A hand crank raises the ice press through this shaft, and a slipping brake on it controls the feed. Positions run along the shaft from the spindle's centre plane, plus towards the crank.

- Bushes, 12 mm bore: 26.8 to 38.8 on both sides
- Pinion, 12 mm bore: 4 mm cross pin at 14
- Thrust bearing, 12 mm bore: 39 to 48
- Collar, 12 mm bore: 48 to 60, 4 mm cross pin at 54
- Brake sleeve: -41 to -61, keyed by a flat in its bore 4.65 mm from the axis
- Brake spring, 440 N: ends on a washer at -77, held by an M8 nut that reaches -89
- Crank hub, 12 mm bore: 156 to 180, with an M8 bolt pressing inward at 168

The shaft goes in from the plus side, after the pinion is in place. The hand pushes with 40 N at 168. Damp air, 3,000 a year.

Since the shaft slides in through both bushes and the pinion, nothing on it may be thicker than 12 mm, and the thin end must lead. It is 11.96 mm across from the crank to -68 mm, then 8 mm for the brake's nut, ending at -94 mm. Chamfers ease it through the bores.

Two flats lie on the same side, 4.5 mm from the axis. One turns the brake sleeve; the crank's bolt bears on the other, so the crank can't slip. Two 4 mm cross holes take the pins of pinion and collar.

The collar's hole is the weak place. A 40 N push 114 mm further out bends it with 4.6 Nm, about 63 MPa in the worst direction, which C45 steel bears easily. The spring's 440 N adds 12 MPa in the M8 thread.

The shaft is turned, milled and drilled, then ground for the bushes and zinc plated against damp.

CAD program (CadQuery, mm):

```python
"""Cross shaft."""

import cadquery as cq

CHEEK_Y = 39
SHAFT_D = 12
SHAFT_PLAY = 0.04
SHAFT_FLAT = 4.5
CRANK_Y = 168
CRANK_HUB_L = 24
SHAFT_ENDS = (-94, CRANK_Y + CRANK_HUB_L / 2)
SHAFT_STEP = -68
SHAFT_STUD_D = 8
SHAFT_FLATS = ((-CHEEK_Y - 0.5, SHAFT_STEP), (CRANK_Y - CRANK_HUB_L / 2 + 2, SHAFT_ENDS[1]))
THRUST_W = 9
PIN_D = 4
PIN_Y = 14
COLLAR_L = 12
COLLAR_Y = CHEEK_Y + THRUST_W
COLLAR_PIN_Y = COLLAR_Y + COLLAR_L / 2


r, stud, (start, end) = (SHAFT_D - SHAFT_PLAY) / 2, SHAFT_STUD_D / 2, SHAFT_ENDS
shaft = (
    cq.Workplane("XZ")
    .polyline([(0, start), (stud - 1, start), (stud, start + 1), (stud, SHAFT_STEP), (r - 1, SHAFT_STEP), (r, SHAFT_STEP + 1), (r, end - 1), (r - 1, end), (0, end)])
    .close()
    .revolve(360, (0, 0), (0, 1))
)
for a, b in SHAFT_FLATS:
    shaft = shaft.cut(
        cq.Workplane("XY").box(SHAFT_D, 4, abs(b - a)).translate((0, -SHAFT_FLAT - 2, (a + b) / 2))
    )
pins = (
    cq.Workplane("YZ")
    .pushPoints([(0, PIN_Y), (0, COLLAR_PIN_Y)])
    .circle(PIN_D / 2)
    .extrude(10, both=True)
)

result = shaft.cut(pins)
```
